This part closes the top of a dredging pump's volute against sandy slurry at 3.6 bar, and carries the pump's bearing housing and outlet; 60 a year. With x and y from the shaft's axis, the volute's 23 mm rim follows a spiral of 119 to 158 mm radius and a throat ending round (76 mm across) about (168, -170), past which the rim runs on to an outer edge of 61 mm radius about (171.4, -182.6), with M8 threads at (70.4, -116.3), (-32, -138.3), (-133.8, -67), (-143.9, 61.2), (-53.4, 154.8), (71.3, 153.9), (163.3, 66.6), (205.7, -97.4), (212, -216.6) and (153.2, -232.4). On top, an outlet stub of 91.5 mm outside and 76 mm bore stands at (168, -170), the housing's 160 mm foot is held at four points on a 136 mm circle, on the x and y axes, and a seal plate with an O-ring on its 100 mm spigot enters from above.

Sand scours the underside while the top must stay flat for the housing, so one thick, hard plate suits both duties. I take 12.7 mm wear steel of 450 HB. A whole disc of 160 mm radius that only rests on its rim would see 1.24 x 0.36 x 160² / 12.7² = 71 MPa in the middle; the edge of a hole there sees about twice that, which this steel bears easily.

Wear steel is slow to mill, so outline, bolt holes and the 76 mm outlet are laser-cut. The outline follows the volute and runs 6 mm past its rim.

The outlet stub is welded on, with preheat so that the hard plate doesn't crack. Four M8 x 25 studs for the housing's foot are welded on top in the same way, so that no hole there lets slurry through; like the stub, they are pieces of their own and aren't in the program. Welding pulls the plate, so the central hole is cut 2 mm small and bored to 100 mm afterwards. Its upper mouth opens in a 20 degree cone, 2.2 mm deep, which leads the O-ring in without shaving it.

The part in FreeCAD (millimetres):

```python
"""Volute cover."""

import math
import FreeCAD as App
import Part
from FreeCAD import Vector

STOUT = 12.7
CLEAR = {3: 3.4, 4: 4.5, 5: 5.5, 6: 6.6, 8: 9, 10: 11, 16: 16.5}
LEAD_IN, LEAD_ANGLE = 2.2, 20  # ISO 3601-2: the cone at the mouth of a bore that an O-ring is pushed into
LEAD_FLARE = LEAD_IN * math.tan(math.radians(LEAD_ANGLE))
SIDES = (-1, 1)
SPIRAL_R, SPIRAL_STEP, CUTWATER, THROAT_R = 119, 13, -30, 38  # the cutwater, the tip between spiral and throat, clears the pump's impeller by 16, more than the screen at the pump's intake lets in
STUB_AT = Vector(168, -170, 0)
FLANGE_REACH, THROAT_WAY, END_BOLT_SPREAD = 13, -75, 35  # flange and cover run on past the stub, so that a socket clears its weld at both bolts there
VOLUTE_RIM = 23
SEAL_PLATE_D = 100


def polar(r, angle, centre=Vector(0, 0, 0)):
    return centre + Vector(r * math.cos(math.radians(angle)), r * math.sin(math.radians(angle)), 0)


def arc(centre, r, start, end):
    return Part.Arc(polar(r, start, centre), polar(r, (start + end) / 2, centre), polar(r, end, centre)).toShape()


def holes(points, d):
    """Cutters for holes right through the cover."""
    return [Part.makeCylinder(d / 2, STOUT + 2, p - Vector(0, 0, 1)) for p in points]


SPIRAL = [(Vector(sx * SPIRAL_STEP / 2, sy * SPIRAL_STEP / 2, 0), SPIRAL_R + k * SPIRAL_STEP) for k, (sx, sy) in enumerate([(-1, -1), (-1, 1), (1, 1), (1, -1)])]
FLANGE_END = polar(FLANGE_REACH, THROAT_WAY, STUB_AT)


def throat_angles(end):
    """Directions, from the centre of the throat's round end."""
    centre, radius = SPIRAL[3]
    tip = polar(SPIRAL_R, CUTWATER, SPIRAL[0][0])
    outer = math.atan2(end.y - centre.y, end.x - centre.x) + math.acos((radius - THROAT_R) / (end - centre).Length)
    inner = math.atan2(tip.y - end.y, tip.x - end.x) + math.acos(THROAT_R / (end - tip).Length)
    return math.degrees(outer), math.degrees(inner)


def scroll(grow, nose=5, end=STUB_AT):
    """The water's way: a four-centre spiral and its throat, grown outward by so much."""
    outer, inner = throat_angles(end)
    (centre, radius), way = SPIRAL[0], polar(1, inner - 90)

    # The nose's round touches both the spiral and the throat's inner side
    start = polar(THROAT_R + grow + nose, inner, end)
    along = (centre - start).dot(way)
    nose_at = start + way * (along - math.sqrt((radius + grow + nose) ** 2 - (centre - start).Length ** 2 + along ** 2))
    nose_angle = math.degrees(math.atan2(nose_at.y - centre.y, nose_at.x - centre.x))

    turns = [nose_angle, -90, -180, -270, outer - 360]
    edges = [arc(c, r + grow, a, b) for (c, r), a, b in zip(SPIRAL, turns, turns[1:])]
    edges += [
        Part.LineSegment(polar(SPIRAL[3][1] + grow, outer, SPIRAL[3][0]), polar(THROAT_R + grow, outer, end)).toShape(),
        arc(end, THROAT_R + grow, outer, inner - 360),
        Part.LineSegment(polar(THROAT_R + grow, inner, end), polar(nose, inner - 180, nose_at)).toShape(),
        arc(nose_at, nose, inner - 180, nose_angle + 180),
    ]
    return Part.Face(Part.Wire(edges))


def cover_bolts():
    outer, land = throat_angles(FLANGE_END)[0], VOLUTE_RIM - 8
    return ([polar(SPIRAL[k][1] + land, a, SPIRAL[k][0]) for k, angles in enumerate([(-55,), (-100, -150), (160, 112), (68, 25)]) for a in angles]
            + [polar(THROAT_R + land, THROAT_WAY + s * END_BOLT_SPREAD, FLANGE_END) for s in SIDES] + [polar(75, outer + 90, polar(THROAT_R + land, outer, FLANGE_END))])


def volute_cover_blank():
    blank = scroll(VOLUTE_RIM + 6, nose=8, end=FLANGE_END).extrude(Vector(0, 0, STOUT))
    return blank.cut(holes([STUB_AT], 2 * THROAT_R) + holes(cover_bolts(), CLEAR[8]))


bore = SEAL_PLATE_D / 2
part = volute_cover_blank()
part = part.cut(Part.makeCylinder(bore, STOUT + 2, Vector(0, 0, -1)))
part = part.cut(Part.makeCone(bore, bore + LEAD_FLARE, LEAD_IN, Vector(0, 0, STOUT - LEAD_IN)))

result = part
Part.show(result)
```
